Design the barrier that stands in the air between the low- and high-voltage coils of a 10 kV dry transformer. The air space must hold a 75 kV impulse and also cool both coils.

Datum: the coils' common axis and underside. The inner coil is 285 x 497 outside with 69.5 corners; at its rear a lead bulges out to 256.4 from the axis. The outer coil's bore is 360 x 580 with 90 corners, and its winding lies between z = 40 and 740. Both coils are 800 high and stand on pads that also reach under the barrier; matching pads close down on top.

Eight bars, 15.65 thick, will be driven between inner coil and barrier to centre it. Four 20 mm pegs at each end stand at x = ±165.5, y = ±219, and must stay clear. Class F temperatures; 900 a year.

The barrier's work is to divide one air gap into two shorter ones, which together hold more voltage than the undivided gap. It needs a closed wall without a seam, so I wind glass cloth and epoxy on an oblong mandrel and cure it.

The inside follows the inner coil at a constant 15.65, the bars' thickness: 316.3 x 528.3 with 85.15 corners. The bars then fit anywhere clear of the lead, and 7.7 remains over its bulge. The wall is 2 thick and takes little from the air. Outside it, 19.85 is left at the sides and 23.85 at the ends, so both faces are cooled. The pegs clear the rounded corners by about 3.6.

At 800 high it stands on the same pads as the coils, and it runs past the high-voltage winding by 40 below and 60 above. The impulse test has to confirm the gaps.

The part in OpenSCAD (millimetres):

```openscad
// Insulating cylinder.

$fn = 192;

INCH = 25.4;
PLATE = INCH / 4;
STACK = 352;
BOARD_T = 8;
BAND_T = 1;
WEB_Y = STACK / 2 + BOARD_T + PLATE;  // half the core's depth, with the board and tie plate on its face
COIL_H = 800;
LV_BORE = [101, 207, 28];  // sets the gap to the HV winding, for about 6.5% impedance
PACK_T = 4.5;
DUCT = 13;
WRAP_T = 1;  // five turns of prepreg under the first turn of foil, and five over the last
PACK_AT = [for (k = [0:2]) WRAP_T + k * (PACK_T + DUCT)];
LV_BUILD = PACK_AT[2] + PACK_T + WRAP_T;
WEDGE_T = LV_BORE[1] - WEB_Y - BAND_T;
CYLINDER_AT = LV_BUILD + WEDGE_T;
CYLINDER_T = 2;

// A coil's plan outline (half width, half depth, corner radius), grown by a distance.
module grown(outline, by) {
    w = outline[0];
    d = outline[1];
    r = outline[2];
    offset(r = r + by)
        square([2 * (w - r), 2 * (d - r)], center = true);
}

// The band between two offsets of a coil's plan outline.
module ring(outline, inner, outer) {
    difference() {
        grown(outline, outer);
        grown(outline, inner);
    }
}

linear_extrude(height = COIL_H)
    ring(LV_BORE, CYLINDER_AT, CYLINDER_AT + CYLINDER_T);
```
